A crop-spraying drone has folding arms, and this part is the fixed length between airframe and fold hinge. From its inboard end, a block on the airframe holds it in a bore of 50.1 mm from 0 to 60, with a level M5 cross bolt at 30; the hinge holds it in a bore of 50.1 mm from 225 to 279, with a level M5 cross bolt at 245. The rotor lifts with up to 560 N, 892 mm from that end, and its axis must stay upright; two 7 mm leads, a 4 mm cable and, in half of them, a 13 mm hose run through with a loose turn, in rain and spray, and 20,000 are needed a year.

Bending sizes this part. At the block's mouth the moment is 560 N × 0.832 m = 466 N m. A round tube of 50 mm with a 1.5 mm wall has a section modulus of 2,690 mm³, so the stress is 173 MPa, about a third of what 7075-T6 yields at. The thin wall also leaves a 47 mm bore, in which the harness can lie in its loose turn.

The tube is sawn to 279 mm, the distance between the outer ends of its two seats, and leaves 0.05 mm all round for adhesive. The two cross holes are level, so they lie where vertical bending stresses the wall least. They are drilled 5.1 mm rather than the usual 5.5 for M5: the tube can then twist on each bolt by only about 0.1 degree either way, which keeps the rotor upright. Anodising protects it from spray.

The part in build123d (millimetres):

```python
"""Inner tube."""

from build123d import *

TUBE_D, TUBE_WALL = 50, 1.5
ROOT_AT = -10
ROOT_PIN = 30
HINGE_AT = 295
FORK_FLOOR = -26
FORK_BOLT = -60
BOLT_FACE = 31
CLEAR = {2: 2.4, 3: 3.4, 4: 4.5, 5: 5.5, 6: 6.6, 8: 8.5}
FITTED = {5: 5.1, 6: 6.1}  # close holes: their bolts set each motor's axis upright
PLANES = {"x": (Plane.YZ, 1), "y": (Plane.XZ, -1), "z": (Plane.XY, 1)}
Y = Vector(0, 1, 0)


def disc(d, at=((0, 0),)):
    with BuildSketch() as s:
        with Locations(*at):
            Circle(d / 2)
    return s.sketch


def outline(*corners):
    """A closed outline; a corner's third number is its radius."""
    points = [c[:2] for c in corners]
    if sum(a[0] * b[1] - a[1] * b[0] for a, b in zip(points, points[1:] + points[:1])) < 0:
        points.reverse()
    with BuildSketch() as s:
        Polygon(*points, align=None)
        for u, v, r in (c for c in corners if len(c) == 3):
            fillet(s.vertices().sort_by_distance((u, v, 0))[0], r)
    return s.sketch


def pad(sketch, start, end, along="z", draft=0, mode=Mode.ADD):
    """Extrudes a sketch from start to end; with draft it narrows on the way."""
    plane, sign = PLANES[along]
    way = plane.z_dir * sign * (1 if end > start else -1)
    faces = [f if f.normal_at().dot(way) > 0 else -f for f in (plane.offset(sign * start) * sketch).faces()]
    return extrude(faces, abs(end - start), taper=draft, mode=mode)


def pocket(sketch, start, end, along="z", draft=0):
    return pad(sketch, start, end, along, draft, Mode.SUBTRACT)


def turn(*corners, about=Axis.Z, mode=Mode.ADD):
    """Revolves a profile of (radius, distance along the axis)."""
    across = Plane(about.position, z_dir=about.direction).x_dir
    plane = Plane(about.position, x_dir=across, z_dir=across.cross(about.direction))
    return revolve(plane * outline(*corners), about, mode=mode)


def plain(at, along, d, depth):
    return {"at": tuple(at), "along": tuple(along), "d": d, "depth": depth}


def drill(holes):
    """Drilled, reamed and tapped holes; depth is that of the drill's point."""
    for h in holes:
        r, depth = h.get("ream", h["d"]) / 2, h["depth"]
        mouth = [(h["tap"] / 2, -0.5), (h["tap"] / 2, h["tap_depth"]), (r, h["tap_depth"])] if "tap" in h else [(r, -0.5)]
        turn((0, -0.5), *mouth, (r, depth - 0.6 * r), (0, depth), about=Axis(h["at"], h["along"]), mode=Mode.SUBTRACT)


def cross_hole(x, size=5, half=BOLT_FACE):
    return plain((x, half, 0), -Y, CLEAR[size], 2 * half + 3)


def fitted_hole(x, half=BOLT_FACE):
    return cross_hole(x, 5, half) | {"d": FITTED[5]}


INNER_TUBE_L = HINGE_AT + FORK_FLOOR - ROOT_AT
INNER_TUBE_HOLES = [fitted_hole(x, TUBE_D / 2) for x in (ROOT_PIN, HINGE_AT + FORK_BOLT - ROOT_AT)]

with BuildPart() as p:
    pad(disc(TUBE_D), 0, INNER_TUBE_L, "x")
    pocket(disc(TUBE_D - 2 * TUBE_WALL), 0, INNER_TUBE_L, "x")
    drill(INNER_TUBE_HOLES)

result = p.part
```
